- Control panel on top of an outdoor robotic mower; everything below must stay dry under a hose.
- Datum: housing face z 0, x from the centre line, y from the rear axle. Millimetres.
- Fixed from below by 4.2 screws at (±42,-9.5) (±56,50) (±56,132), inside a 3 mm foam gasket to be squeezed to 2. The gasket is 5.5 wide and spans y -22 to 152, ±53 in front and ±69 behind.
- Display at y 12: lens 75 × 56, module 69.2 × 50, bonded on 0.5 tape of 76 × 57.
- Light bar at y 45, 40 × 5.
- Jog wheel at y 75: 10 mm stem, underside at z 23.
- Stop button at y 128: 78 × 35, 7 mm stems at x ±24, bottoming at z 13, slapped with 100 N.
- Stems seal on 1.5 mm O-rings.
- Circuit board's top at z -14, holes at (±38,48) (±38,104). It hangs in an opening in the housing face, x ±48, y 2 to 143.
- Buzzer below must be heard.
- 30,000 a year.

Sun and water decide this part. It is one ASA moulding, 2.5 mm thick, with every screw entering from below so that the face has no fixing holes.

The screw bosses end on the housing face, while a continuous wall ends 2 mm above it. The bosses therefore set the gasket's squeeze, however hard the screws are driven.

The display's tape lies in a rebate 0.5 mm deep round a window of 69.8 × 50.6 mm. The lens bonds to the tape, and the foam takes up the difference in growth between glass and plastic.

The light bar's slot is 40.3 × 5.3 mm, which gives the bar 0.15 mm all round. A slot of the bar's own 40 × 5 mm leaves no room for moulding tolerance or glue, and some bars do not go in.

Each stop stem runs in a guide with a bore of 7.4 mm at its foot. The guide is 13 mm long, including a pocket at the top for the O-ring. The jog wheel has its own raised sleeve, which puts its O-ring above the panel's surface. A rib under the stop button's front edge stiffens the face where a slap lands. A 4 mm hole lets the buzzer's sound out and takes a membrane.

CAD program (FreeCAD, mm):

```python
"""Console. Here z counts from the lawn: the housing face, z 0 in the brief, lies at POD_Z = 236."""

import math
import FreeCAD as App
import Part
from FreeCAD import Vector

PILOT = 3.3
BOSS = 8.5
SMALL_PILOT = 2.3
SMALL_BOSS = 6
CORD_WIDTH = 2.1
CORD_GAP = 1.25
POD_Z = 236
CONSOLE = [(60, -28, 14), (84, 40, 60), (84, 176, 24)]
CONSOLE_Z, CONSOLE_WALL = 249, 2.5
CONSOLE_SEAL = [(-52, -21, 8), (52, -21, 8), (68, 30, 40), (68, 151, 9), (-68, 151, 9), (-68, 30, 40)]
CONSOLE_SCREWS = [(42, -9.5), (56, 50), (56, 132)]
CONSOLE_GAP = 2
DISPLAY_MODULE = (69.2, 50, 3.5)
DISPLAY_WINDOW = (DISPLAY_MODULE[0] + 0.6, DISPLAY_MODULE[1] + 0.6)
DISPLAY_TAPE, TAPE = (76, 57), 0.5  # a frame of foam tape in a rebate bonds and seals the lens
CONSOLE_BOARD_Z = 222
CONSOLE_HOLES = [(38, 48), (38, 104)]
DISPLAY_Y, LIGHT_BAR, LIGHT_BAR_Y = 12, (40, 5), 45
KNOB_Y = 75
KNOB_Z = 259
PLINTH_D = 50
KNOB_STEM = 10
KNOB_SLEEVE_Z = 251
KNOB_SEAL_Z = 254.5
STOP = (78, 35)
STOP_Y = 128
STOP_STEM_X = 24
STOP_STEM_D = 7
STOP_GUIDE_Z = 236
SOUND_PORT = 4


def rect(width, length, radius=None, x=0, y=0):
    return [(x + u * width / 2, y + v * length / 2, *([radius] if radius else [])) for u, v in ((-1, -1), (1, -1), (1, 1), (-1, 1))]


def paired(half):
    """The corners or places of the left half, followed by those of the right."""
    return [*half, *((-p[0], *p[1:]) for p in reversed(half))]


def grown(corners, by):
    """An outline moved outward."""
    points = [Vector(c[0], c[1], 0) for c in corners]
    turn = math.copysign(1, sum(a.cross(b).z for a, b in zip(points, points[1:] + points[:1])))
    moved = []
    for k, corner in enumerate(corners):
        a, b = (points[k] - points[k - 1]).normalize(), (points[(k + 1) % len(points)] - points[k]).normalize()
        p = points[k] + Vector(a.y + b.y, -a.x - b.x, 0) * (turn * by / (1 + a.dot(b)))
        moved.append((p.x, p.y, *(max(r + by * math.copysign(1, turn * a.cross(b).z), 0.3) for r in corner[2:])))
    return moved


def outline(corners, z):
    """A closed wire of lines and tangent arcs."""
    points, bends = [Vector(c[0], c[1], z) for c in corners], []
    for k, (p, corner) in enumerate(zip(points, corners)):
        a, b = points[k - 1] - p, points[(k + 1) % len(points)] - p
        half = a.getAngle(b) / 2
        if len(corner) < 3:
            bends.append([p])
            continue
        reach = min(corner[2] / math.tan(half), 0.48 * a.Length, 0.48 * b.Length)
        radius = reach * math.tan(half)
        a.normalize()
        b.normalize()
        bends.append([p + a * reach, p + (a + b).normalize() * (radius / math.sin(half) - radius), p + b * reach])
    edges = []
    for k, bend in enumerate(bends):
        edges.append(Part.LineSegment(bends[k - 1][-1], bend[0]).toShape())
        if len(bend) > 1:
            edges.append(Part.Arc(*bend).toShape())
    return Part.Wire(edges)


def Prism(corners, z0, z1, draft=0):
    """An outline extruded from z0 to z1, narrowing on the way by the draft angle."""
    foot = outline(corners, z0)
    if draft:
        top = outline(grown(corners, -abs(z1 - z0) * math.tan(math.radians(draft))), z1)
        return Part.makeLoft([foot, top], True, True)
    return Part.Face(foot).extrude(Vector(0, 0, z1 - z0))


def Peg(places, d, z0, z1, draft=0):
    """At each place, a round of diameter d at z0 that runs up to z1, narrowing on the way by the draft angle."""
    height = z1 - z0
    if draft:
        end = d / 2 - height * math.tan(math.radians(draft))
        return [Part.makeCone(d / 2, end, height, Vector(x, y, z0)) for x, y in places]
    return [Part.makeCylinder(d / 2, height, Vector(x, y, z0)) for x, y in places]


def screw_boss(body, places, tip, root, floor, small=False):
    """A drafted boss with its pilot hole, from the tip down to the floor."""
    body = body.fuse(Peg(places, SMALL_BOSS if small else BOSS, tip, root, -0.7))
    return body.cut(Peg(places, SMALL_PILOT if small else PILOT, tip, floor, 0.55))


def console_form(depth):
    form = Prism(grown(paired(CONSOLE), -depth), CONSOLE_Z - 9, CONSOLE_Z - depth, 6)
    plinth = Peg([(0, KNOB_Y)], PLINTH_D + 4 - 2 * depth, CONSOLE_Z - depth - 1, KNOB_Z - 1 - depth, 14)
    return form.fuse(plinth)


under = CONSOLE_Z - CONSOLE_WALL
console = console_form(0).cut(console_form(CONSOLE_WALL))

# wall that presses the gasket
wall = Prism(grown(CONSOLE_SEAL, -0.5), POD_Z + CONSOLE_GAP, under + 1, -1)
wall = wall.cut(Prism(grown(CONSOLE_SEAL, -2.5), POD_Z + CONSOLE_GAP, under + 1, 1))
console = console.fuse(wall)

console = screw_boss(console, paired(CONSOLE_SCREWS), POD_Z, under + 1, under)
console = screw_boss(console, paired(CONSOLE_HOLES), CONSOLE_BOARD_Z, under + 1, under, small=True)

stems = paired([(STOP_STEM_X, STOP_Y)])
console = console.fuse(Peg(stems, STOP_STEM_D + 5.4, STOP_GUIDE_Z, under + 1, -1))
console = console.cut(Peg(stems, STOP_STEM_D + 0.4, STOP_GUIDE_Z, CONSOLE_Z, -0.5))
console = console.cut(Peg(stems, STOP_STEM_D + 0.2 + 2 * CORD_GAP, CONSOLE_Z - CORD_WIDTH, CONSOLE_Z))
console = console.fuse(Prism(rect(2 * CONSOLE_SEAL[3][0] - 3, 1.9, y=STOP_Y - STOP[1] / 2 + 1.5), under + 1, POD_Z + 3, 1))  # under the stop button's edge
console = console.cut(Peg([(0, STOP_Y)], SOUND_PORT, under, CONSOLE_Z))

knob = [(0, KNOB_Y)]
console = console.fuse(Peg(knob, KNOB_STEM + 5.2, KNOB_SLEEVE_Z, KNOB_Z - 2, -1))
console = console.cut(Peg(knob, KNOB_STEM + 0.4, KNOB_SLEEVE_Z, KNOB_SEAL_Z, -0.5))
console = console.cut(Peg(knob, KNOB_STEM + 2 * CORD_GAP, KNOB_SEAL_Z, KNOB_Z, -0.55))

console = console.cut(Prism(rect(*DISPLAY_WINDOW, 0.5, y=DISPLAY_Y), under, CONSOLE_Z))
console = console.cut(Prism(grown(rect(*DISPLAY_TAPE, 3.5, y=DISPLAY_Y), 0.3), CONSOLE_Z, CONSOLE_Z - TAPE, 5))
console = console.cut(Prism(grown(rect(*LIGHT_BAR, 2, y=LIGHT_BAR_Y), 0.15), under, CONSOLE_Z))  # room for tolerance and glue

result = console.removeSplitter()
Part.show(result)
```
